A servo motor's power socket must face the shaft end, while its leads come up through the top of the housing. This part joins the two. Positions are in mm from a datum on the flat housing top, forwards, sideways and up.

- Housing: M3 threads at 1.2 back and 14.2 to each side; a 16 × 8.5 lead window centred 12.25 back; an M4 earth screw 10.5 forward and 5 to the side, its terminal reaching back. The window's 16 runs sideways.
- Socket: 34 square flange, M3 screws on a 27 square, 25 mm shell and solder cups reaching 11 behind the flange.
- Three 2.2 mm leads lie folded inside, and a fourth runs from the earth terminal, all long enough to draw the socket out for soldering.
- Room: 22 to each side, 60 high.
- Splashed coolant, IP65; earthed through its foot.
- 3,000 a year.

It is a hollow box open at two faces at right angles. Die casting in A380 suits this: the main pocket draws downwards and a slide forms the socket's bore. Foot and socket seat are then milled. Walls are 2.5 to 4.5 mm, and thicker round the socket's screws. The neck's roof is too thick: the pocket stops 37.3 mm up, which leaves 7 mm of metal that cools last and may be porous. The pocket must go 4 mm higher before the die is made, which leaves 3 mm.

- The foot is eight-sided, 41 × 38 mm and 10.3 mm high. It is hollow too, which gives room for the folded leads and the earth terminal.
- The socket's axis is 28.3 mm up, so its flange clears the foot by 1 mm. Its seat is 16.5 mm forward.
- The head is 35 mm wide to back the 34 mm flange. The total height is 44.8 mm.
- Behind the head the neck narrows to 21 mm and its back slopes, as only leads pass there.
- A rim, 1.2 mm wide at the milled front and 0.9 mm on the other sides because of the foot's draft, stands metal on metal, which fixes the height and carries the earth. Inside it a 0.8 mm recess holds a gasket at a set squeeze, however hard the two screws are tightened.

The model, in FreeCAD:

```python
"""Power elbow."""

import math
import FreeCAD as App
import Part
from FreeCAD import Vector

CORE_DRAFT = 1.5
BOSS_DRAFT = 3
STOCK = 0.6  # on the machined faces of castings
CAST_R = 0.8  # in their corners
# pitch, drill, clear
THREADS = {2: (0.4, 1.6, 2.4), 2.5: (0.45, 2.05, 2.9), 3: (0.5, 2.5, 3.4), 4: (0.7, 3.3, 4.5), 5: (0.8, 4.2, 5.5), 6: (1, 5, 6.6)}
DRILL_POINT = 140


class POWER_RECEPTACLE:  # 1-1/8-18 UNEF
    pitch = 27
    shell = 25


class POWER:
    length = 41
    base = 10.3
    rear_cut = 10.5
    front_cut = 10.5
    step = 3
    back = -18
    back_cut = 9
    slope = (8, 10)
    width = 35
    height = 44.8
    seat = 16.5
    centre = 28.3
    receptacle = POWER_RECEPTACLE


ELBOW_W = 38
ELBOW_NOSE_W = 16  # width of the base's short ends
ELBOW_NECK_W = 21
ELBOW_BACK_W = 9
ELBOW_EDGE_R = 2
ELBOW_DRAFT = 1
ELBOW_WALL = 2.5
ELBOW_SCREW_AT = (-1.2, 14.2)
GASKET_GAP = 0.8  # as squeezed; the rubber is 50 Shore A, so that two M3 screws do it
ELBOW_RIM = 1.2  # less the foot's draft; it stands metal on metal, round a recess that holds the gasket
RECESS_R = 4.2
GASKET_INSET = ELBOW_RIM + 0.2
GASKET_WEB = 2.4


def tan(degrees):
    return math.tan(math.radians(degrees))


def square_of(side):
    return [(x * side / 2, y * side / 2) for x, y in ((1, 1), (-1, 1), (-1, -1), (1, -1))]


def both_sides(points):
    """A closed outline from its half at +Y."""
    return [*points, *[(p[0], -p[1], *p[2:]) for p in reversed(points)]]


ELBOW_HOLES = both_sides([ELBOW_SCREW_AT])
RECEPTACLE_TAP = (3, 4.8)  # d, reach


def tap_depths(tap):
    """How deep a blind hole is threaded, and drilled at full diameter."""
    d, reach = tap
    pitch = THREADS[d][0]
    return reach + 2 * pitch, reach + 4 * pitch


def outline(points, z=0, inset=0):
    """A convex wire through points, or that far inside them; a third number rounds that corner."""
    corners = [Vector(p[0], p[1], z) for p in points]
    spots = []
    for i, corner in enumerate(corners):
        back = (corners[i - 1] - corner).normalize()
        ahead = (corners[(i + 1) % len(corners)] - corner).normalize()
        middle = (back + ahead).normalize()
        half = back.getAngle(ahead) / 2
        tip = corner + middle * (inset / math.sin(half))
        if len(points[i]) > 2:
            radius = points[i][2] - inset
            reach = radius / math.tan(half)
            spots.append((tip + back * reach, tip + middle * (radius / math.sin(half) - radius), tip + ahead * reach))
        else:
            spots.append((tip,))
    edges = []
    for i, spot in enumerate(spots):
        if len(spot) == 3:
            edges.append(Part.Arc(*spot).toShape())
        edges.append(Part.LineSegment(spot[-1], spots[(i + 1) % len(spots)][0]).toShape())
    return Part.Wire(edges)


def drafted(points, start, end, angle):
    """The outline drawn from z = start, where it is widest, to z = end."""
    return Part.makeLoft([outline(points, start), outline(points, end, abs(end - start) * tan(angle))], True, True)


def behind(shape, point, normal):
    """What is left of a shape when all in front of a plane is cut off."""
    return shape.cut(Part.makeCylinder(100, 100, point, normal))


def spun(*points):
    contour = [(0, points[0][1]), *points, (0, points[-1][1]), (0, points[0][1])]
    profile = Part.Face(Part.makePolygon([Vector(r, 0, z) for r, z in contour]))
    return profile.revolve(Vector(0, 0, 0), Vector(0, 0, 1), 360)


def pin(diameter, start, end, angle=BOSS_DRAFT):
    """A round boss or core pin that has that diameter at its tip, z = end."""
    return spun((diameter / 2 + abs(end - start) * tan(angle), start), (diameter / 2, end))


def pocket(points, start, end, angle):
    """A core that goes up from z = start, rounded at its tip."""
    core = drafted(points, start, end, angle)
    return core.makeFillet(CAST_R, [e for e in core.Edges if e.BoundBox.ZMin > end - 0.1])


def blind_thread(tap):
    """A tapped hole that goes down from z = 0."""
    d = tap[0]
    (threaded, drilled), core = tap_depths(tap), THREADS[d][1] / 2
    return spun((d / 2, 1), (d / 2, -threaded), (core, -threaded), (core, -drilled), (0.01, -drilled - core / tan(DRILL_POINT / 2)))


def elbow_plan(elbow, inset=0, r=1.5):
    """The eight-sided base, or a line that far inside it."""
    x, y, nose = elbow.length / 2, ELBOW_W / 2, ELBOW_NOSE_W / 2
    slant = lambda cut: math.degrees(math.atan2(y - nose, cut))
    along = lambda cut: cut + inset * tan(slant(cut) / 2)
    across = lambda cut: nose - inset * tan(45 - slant(cut) / 2)
    return both_sides([(x - inset, across(elbow.front_cut), r), (x - along(elbow.front_cut), y - inset, r), (along(elbow.rear_cut) - x, y - inset, r), (inset - x, across(elbow.rear_cut), r)])


def elbow_mouth(elbow):
    """The receptacle's seat, with Z pointing out of the elbow."""
    return App.Placement(Vector(elbow.seat, 0, elbow.centre), App.Rotation(Vector(0, 1, 0), 90))


def elbow_bore(elbow):
    bore = pin(elbow.receptacle.shell + 0.5, STOCK, elbow.step + ELBOW_WALL + 1 - elbow.seat, 2)
    return bore.transformed(elbow_mouth(elbow).toMatrix())


def elbow_room(elbow):
    """The pocket that opens downward."""
    wall, roof = ELBOW_WALL, elbow.centre + 0.36 * elbow.receptacle.shell
    front, side = elbow.seat - wall - 1.5, ELBOW_NECK_W / 2 - wall
    plan = both_sides([(front, ELBOW_NOSE_W / 2 - wall / 2, 2), (front - 3, side, 3), (elbow.back + elbow.back_cut + 1, side, 3), (elbow.back + wall, ELBOW_BACK_W / 2 - 1, 2)])
    room = behind(drafted(plan, -STOCK, roof, CORE_DRAFT), *elbow_slope(elbow, wall))
    if elbow.base > 2 * wall:  # a tall base is hollow too
        top = elbow.base - wall - 0.5
        hollow = drafted(elbow_plan(elbow, GASKET_INSET + GASKET_WEB + 0.3), -STOCK, top, BOSS_DRAFT)
        for x, y in ELBOW_HOLES:
            boss = [(x + 8 * i, y * 1.2 + 13.5 * j, 3.9) for i, j in square_of(1)]
            hollow = hollow.cut(drafted(boss, -STOCK, top, -BOSS_DRAFT))
        side_room = pocket(both_sides([(elbow.step + wall + 7, ELBOW_SCREW_AT[1] - 0.5, 2.9), (elbow.step + wall, ELBOW_SCREW_AT[1] - 0.5, 2.9)]), -STOCK, elbow.base + 1, 2)
        room = room.fuse(hollow).removeSplitter().fuse(side_room).removeSplitter()
    return room


def elbow_slope(elbow, inset=0):
    """A point and the normal of the sloping back, or of a plane that far inside it."""
    run, fall = elbow.slope
    normal = Vector(-fall, 0, run).normalize()
    return Vector(elbow.back + run, 0, elbow.height - 0.5) - normal * inset, normal


def elbow_casting(elbow):
    front = elbow.seat + STOCK

    neck = drafted(both_sides([(elbow.step + 5, ELBOW_NECK_W / 2), (elbow.back + elbow.back_cut, ELBOW_NECK_W / 2, 2.5), (elbow.back, ELBOW_BACK_W / 2, 2.5)]), elbow.base, elbow.height - 0.5, ELBOW_DRAFT)
    neck = behind(neck, *elbow_slope(elbow))
    slope_and_top = [e for e in neck.Edges if e.BoundBox.ZMin > elbow.base + 1 and e.CenterOfMass.x < elbow.step + 3]
    neck = neck.makeFillet(ELBOW_EDGE_R - 0.5, slope_and_top)

    head = drafted(both_sides([(front + 5, elbow.width / 2), (elbow.step, elbow.width / 2, ELBOW_EDGE_R + 1)]), elbow.base, elbow.height, ELBOW_DRAFT)
    head = head.makeFillet(ELBOW_EDGE_R, [e for e in head.Edges if e.BoundBox.ZMin > elbow.base + 1 and e.CenterOfMass.x < front])
    head = behind(head, Vector(front, 0, elbow.centre), Vector(1, 0, 0))

    casting = drafted([(x + STOCK * (x > elbow.length / 2 - 1), y, r) for x, y, r in elbow_plan(elbow)], elbow.base, -STOCK, CORE_DRAFT)
    casting = casting.fuse(neck).removeSplitter().fuse(head).removeSplitter()
    return casting.cut(elbow_room(elbow)).cut(elbow_bore(elbow))


def gasket_recess(elbow):
    return elbow_plan(elbow, ELBOW_RIM, RECESS_R)


elbow = POWER

part = elbow_casting(elbow)
part = behind(part, Vector(0, 0, 0), Vector(0, 0, -1))
part = behind(part, Vector(elbow.length / 2, 0, 0), Vector(1, 0, 0))
part = part.cut(Part.makeBox(elbow.length, ELBOW_W, elbow.height, Vector(elbow.seat, -ELBOW_W / 2, elbow.base)))
part = part.cut(Part.Face(outline(gasket_recess(elbow))).extrude(Vector(0, 0, GASKET_GAP)))
pitch, drill, clear = THREADS[3]
for x, y in ELBOW_HOLES:
    part = part.cut(Part.makeCylinder(clear / 2, elbow.base, Vector(x, y, 0)))
for x, y in square_of(elbow.receptacle.pitch):
    place = elbow_mouth(elbow) * App.Placement(Vector(x, y, 0), App.Rotation())
    part = part.cut(blind_thread(RECEPTACLE_TAP).transformed(place.toMatrix()))

result = part.removeSplitter()
Part.show(result)
```
